- Job: close the open underside of a quadcopter's hollow arm, keep three motor leads in, and give that corner its landing foot.
- Datum: hinge axis, z = 0 at the beam's underside, x along the arm.
- The beam is centred on y = 4.75, 9.8 wide with 1.1 walls. It ends in a round motor seat, 18.6 across, at (82.9, 4.75).
- At the hinge the arm starts in a round hub, 11.2 across. A straight face runs from the hub to the beam's outer side at x = 13, y = 9.65; a radius of 6 joins hub and beam on the other side.
- Toward the hinge the underside rises by 3.3 between x = 29 and 24.5. Inside x = 16 the walls are 2.2 thick.
- Screw bosses in the arm at x = 19, 45 and 70, y = 6.55, ending 1.1 above the underside.
- The motor's floor has its lower face at z = 3.9. Three screw heads, 3.2 across and 1.3 high, hang from it on a 10 mm circle, and the leads come down through a slot centred 5.7 from the seat's centre, toward the hinge.
- The motor seat must stand at least 2.5 off the ground.
- Landing load: up to 12 N on the foot, where the arm itself gives.
- Yearly need: 200,000.

A plate 1.1 mm thick follows the arm's stepped underside and sits inside its walls with 0.2 mm to spare all round. It is moulded in ABS, with the foot in the same shot. Three countersunk screws hold it flush.

The landing load decides the rest. A thin plate would bend under 12 N and put the force into the screws. So a ring, 16 mm across with a 1 mm wall, stands on the plate and reaches up to the motor's floor. Its roughly 40 mm² see 0.3 MPa. The foot stands inside the ring, so the plate still carries the push across, mostly over 3 mm or less. With half the foot's outline at work, 15 mm, that is 12 x 3 / (15 x 1.1² / 6) = 12 MPa in bending; ABS yields at about 40 MPa. One gap in the ring lets the leads through.

The foot is 3 mm high and tapers from 7.6 x 10.8 to 6.4 x 9.2 mm. It is hollow from above, with walls of 1.2 to 1.4 mm, so it doesn't sink. Its lower edge is chamfered.

The part in CadQuery (millimetres):

```python
"""Rear left cover. The beam's underside, z = 0 in the brief, lies at z = 12.1 here."""

import math
import cadquery as cq

WALL = 1.1
SCREW_HEAD = 2.7
CLEAR_D = 1.6
ARM_W = 9.8
ARM_OFFSET = 4.75
HUB_D, NECK_U, NECK_R = 11.2, 13.0, 6.0
STRONG_U = 16.0  # where the thick walls of a shallow root end
SEAT_D = 18.6
MOTOR_FLOOR_H = 5.0
LEG_OFFSET, LEG_TOP = (1.8, 1.1), (7.6, 10.8)
COVER_SCREW_V = -ARM_OFFSET - 1.8

# Along the arm runs u, from the hinge; v points to the side that folds against the body.
HINGE, ROTOR = (22, 26), (89, 75)
BOTTOM, ROOT_BOTTOM = 12.1, 15.4
ROOT_WALL = 2 * WALL
KNEE = (24.5, 29.0)  # u where the underside steps down
LEG, LEG_TIP = 3.0, (6.4, 9.2)
SCREWS_AT = (19, 45, 70)
LENGTH = math.sqrt(math.dist(HINGE, ROTOR) ** 2 - ARM_OFFSET**2)


def polar(radius, angle, at=(0, 0)):
    return (at[0] + radius * math.cos(math.radians(angle)), at[1] + radius * math.sin(math.radians(angle)))


def neck_line(inset=0.0):
    """The outer face of the neck: from where it leaves the hub to where it meets the beam."""
    corner = (NECK_U, -ARM_OFFSET - ARM_W / 2)
    normal = math.degrees(math.atan2(corner[1], corner[0]) - math.acos(HUB_D / 2 / math.hypot(*corner)))
    return polar(HUB_D / 2 - inset, normal), (corner[0] + inset * math.tan(math.radians(-90 - normal) / 2), corner[1] + inset)


def arm_plan(inset=0.0):
    """Hub, neck and beam from above."""
    (leave, corner), inner = neck_line(inset), -ARM_OFFSET + ARM_W / 2
    centre = (math.sqrt((HUB_D / 2 + NECK_R) ** 2 - (inner + NECK_R) ** 2), inner + NECK_R)
    angle = math.degrees(math.atan2(centre[1], centre[0]))
    return (
        cq.Workplane("XY", origin=(0, 0, BOTTOM))
        .moveTo(*leave)
        .lineTo(*corner)
        .lineTo(LENGTH, corner[1])
        .lineTo(LENGTH, inner - inset)
        .lineTo(centre[0], inner - inset)
        .threePointArc(polar(NECK_R + inset, 225 + angle / 2, centre), polar(HUB_D / 2 - inset, angle))
        .threePointArc((inset - HUB_D / 2, 0), leave)
        .close()
    )


def leg_section(size, at, z):
    w, h = size[0] / 2, size[1] / 2
    corners = [(-w, -0.62 * h), (-0.45 * w, -h), (0.45 * w, -h), (w, -0.62 * h), (w, 0.62 * h), (0.45 * w, h), (-0.45 * w, h), (-w, 0.62 * h)]
    section = cq.Sketch().polygon([*corners, corners[0]]).vertices().fillet(0.25 * w)
    return section.moved(cq.Location(cq.Vector(at[0], at[1], z)))


def less(size):
    return (size[0] - 2, size[1] - 2)


inset = WALL + 0.2
seat, tip = (LENGTH, -ARM_OFFSET), BOTTOM - LEG
at = (seat[0] + LEG_OFFSET[0], seat[1] + LEG_OFFSET[1])
seat_r = SEAT_D / 2 - inset

# The root is narrower than the beam, to clear the thick walls round the hub and neck
root_end = STRONG_U + 0.2
beam = (
    cq.Workplane("XY", origin=(0, 0, BOTTOM))
    .center((root_end + LENGTH) / 2, -ARM_OFFSET)
    .rect(LENGTH - root_end, ARM_W - 2 * inset)
    .extrude(8)
)
landing = cq.Workplane("XY", origin=(seat[0], seat[1], BOTTOM)).circle(seat_r).extrude(8)

# The root is raised, and the beam steps down at the knee
steps = [(-30, ROOT_BOTTOM), (KNEE[0], ROOT_BOTTOM), (KNEE[1], BOTTOM), (120, BOTTOM)]
lifted = [
    (-30, ROOT_BOTTOM + WALL),
    (KNEE[0] + 0.25 * WALL, ROOT_BOTTOM + WALL),
    (KNEE[1] + 0.25 * WALL, BOTTOM + WALL),
    (120, BOTTOM + WALL),
]
sheet = cq.Workplane("XZ").polyline([*steps, *lifted[::-1]]).close().extrude(40, both=True)

part = arm_plan(ROOT_WALL + 0.2).extrude(8).union(beam).union(landing).intersect(sheet)

# A ring carries the landing into the motor's floor; it is open for the wires
low, high = BOTTOM + WALL, BOTTOM + MOTOR_FLOOR_H - WALL
lean = (high - low) * math.tan(math.radians(0.6))
ring = (
    cq.Workplane("XZ", origin=(seat[0], seat[1], 0))
    .polyline([(seat_r - 1, low), (seat_r, low), (seat_r - lean, high), (seat_r - 1 + lean, high)])
    .close()
    .revolve(360, (0, 0, 0), (0, 1, 0))
)
v0, v1 = seat[1] + 0.4 - 2.3, seat[1] + 0.4 + 2.3
opening = (
    cq.Workplane("YZ", origin=(seat[0] - 10, 0, 0))
    .polyline([(v0, low), (v1, low), (v1 + lean, high), (v0 - lean, high)])
    .close()
    .extrude(6)
)
part = part.union(ring.cut(opening))

# The hollow foot
leg = (
    cq.Workplane("XY")
    .placeSketch(leg_section(LEG_TOP, at, BOTTOM), leg_section(LEG_TIP, at, tip))
    .loft(ruled=True)
    .faces("<Z")
    .edges()
    .chamfer(0.4)
)
hollow = (
    cq.Workplane("XY")
    .placeSketch(leg_section(less(LEG_TOP), at, BOTTOM + WALL), leg_section(less(LEG_TIP), at, tip + WALL))
    .loft(ruled=True)
)
part = part.union(leg).cut(hollow)

# Holes for countersunk screws that come from below and end flush with the underside
for u in SCREWS_AT:
    level = ROOT_BOTTOM if u < KNEE[0] else BOTTOM
    below = cq.Plane(origin=(u, COVER_SCREW_V, level), xDir=(1, 0, 0), normal=(0, 0, -1))
    part = (
        part.copyWorkplane(cq.Workplane(below))
        .pushPoints([(0, 0)])
        .cskHole(CLEAR_D, SCREW_HEAD, 90, depth=WALL + 0.1)
    )

# The rear left arm folds clockwise
result = part.mirror("XZ")
```
